A ceiling track crosses at a turntable, and this is the piece of track that turns, carrying a patient lift from one line to the other. Datum: turning axis, rail underside.

- Fixed rails: flat ends 143 mm from the axis. They are 56 mm wide and 90 high, with a 19 mm slot, 6 mm lips, a chamber 50 × 59 with side ribs 34.6 apart, a 4 mm roof, and a clamp channel on top.
- Rotor above: its face is at 69 mm. M5 screws come up on the centre line at ±32.5, ±55 and ±100 mm. A steel strip inside the chamber backs them.
- Trolley: 34 mm wheels, up to 1,150 N each when the patient leans sideways, treads 11.5 to 21 mm off centre. They must cross the joints without a bump.
- Trolley bolt: 8 mm, 80 mm along and 25 aside, rising 3.5 mm above the underside. It may enter nowhere else on the track.
- Three 6 × 3 magnets, flush underneath: one at 78 along and 23.5 on the side away from the bolt, two at ±130 and 23.5 on the bolt's side.

300 a year, indoors.

The wheels must find the same lips, ribs and slot on both sides of each joint, so I saw this piece from the fixed rails' own 6063-T6 extrusion. The clamp channel is milled off, which leaves the roof's top at 69 mm, right on the rotor.

Square ends couldn't turn without a wide gap. I mill them round: the lips to a radius of 143 mm, everything above to 142. At the wheels' inner edge the gap is then about 0.5 mm, and it opens to about 1.5 at their outer edge, which a 34 mm wheel doesn't notice.

The lips are worst off at the ends. 1,150 N, 8.75 mm from the wall and spread over 15 mm of lip, gives about 110 MPa, and some 155 where an end magnet's pocket thins the lip's root. Both are inside this alloy's yield of about 170.

The bolt gets a notch 10 mm wide and 4 deep, open to the side. That leaves 1 mm each side of the bolt, 0.5 above it, and 2 mm of lip. Magnet pockets are 6.1 mm wide and 3 deep. The roof has six 5.5 mm holes. The piece is powder coated white.

CAD program (CadQuery, mm):

```python
"""Turning rail. The same section with its clamp channel milled off. Its notch is the only place on the track where the hoist's bolt can go right out."""

import cadquery as cq

CLEAR = {3: 3.4, 4: 4.5, 5: 5.5, 6: 6.6, 8: 9, 10: 11, 12: 13.5}  # clearance holes, ISO 273
RAIL_W, RAIL_WALL = 56, 3
RAIL_SLOT, RAIL_LIP, RAIL_CHAMBER, RAIL_WEB = 19, 6, 59, 4  # section
RAIL_RIB_Z, RAIL_RIB_H, RAIL_RIB_GAP = 49, 5, 34.6
RAIL_ROOF = RAIL_LIP + RAIL_CHAMBER + RAIL_WEB
PORT_R, PORT_GAP = 143, 1  # the turning rail's ends are round: its lips run right up to the fixed rails and leave the wheels a gap of 0.5
SLEW_INNER_PCD = 65
TURN_RAIL_SCREWS = (-100, -55, 55, 100)
MAGNET = (6, 3)
MAGNET_AT = (23.5, 78)
APPROACH_MAGNET_Y = 130
BOLT_AT = (-25, 80)
BOLT_NOTCH = (10, 4)
ROOF_SCREWS = (*TURN_RAIL_SCREWS, -SLEW_INNER_PCD / 2, SLEW_INNER_PCD / 2)


def drilled(d, depth, at):
    """A blind hole with the drill's point."""
    return (
        cq.Workplane("XZ")
        .polyline([(0, 0), (d / 2, 0), (d / 2, depth), (0, depth + 0.3 * d)])
        .close()
        .revolve(360, (0, 0, 0), (0, 1, 0))
        .translate(at)
    )


MAGNETS = [MAGNET_AT, *[(-MAGNET_AT[0], end * APPROACH_MAGNET_Y) for end in (-1, 1)]]

chamber = (
    cq.Workplane("XY")
    .box(2 * PORT_R, RAIL_W - 2 * RAIL_WALL, RAIL_CHAMBER, centered=(True, True, False))
    .edges("|X")
    .fillet(2)
    .translate((0, 0, RAIL_LIP))
)
slot = cq.Workplane("XY").box(2 * PORT_R, RAIL_SLOT, 3 * RAIL_LIP)
ribs = (
    cq.Workplane("YZ")
    .pushPoints([(side * (RAIL_RIB_GAP + RAIL_W) / 4, RAIL_RIB_Z) for side in (-1, 1)])
    .rect((RAIL_W - RAIL_RIB_GAP) / 2, RAIL_RIB_H)
    .extrude(PORT_R, both=True)
)
round_ends = (
    cq.Workplane("XY")
    .circle(PORT_R)
    .extrude(RAIL_LIP)
    .union(cq.Workplane("XY", origin=(0, 0, RAIL_LIP)).circle(PORT_R - PORT_GAP).extrude(RAIL_ROOF - RAIL_LIP))
)

rail = (
    cq.Workplane("XY")
    .box(2 * PORT_R, RAIL_W, RAIL_ROOF, centered=(True, True, False))
    .edges("|X and <Z")
    .fillet(3)
    .cut(chamber)
    .cut(slot)
    .union(ribs)
    .intersect(round_ends)
)

for x, y in MAGNETS:
    rail = rail.cut(drilled(MAGNET[0] + 0.1, MAGNET[1], (y, -x, 0)))

notch = (
    cq.Workplane("XY", origin=(BOLT_AT[1], RAIL_W / 2, 0))
    .slot2D(2 * (RAIL_W / 2 + BOLT_AT[0]) + BOLT_NOTCH[0], BOLT_NOTCH[0], 90)
    .extrude(BOLT_NOTCH[1])
)
screws = (
    cq.Workplane("XY")
    .pushPoints([(x, 0) for x in ROOF_SCREWS])
    .circle(CLEAR[5] / 2)
    .extrude(RAIL_ROOF + 1)
)

result = rail.cut(notch).cut(screws)
```
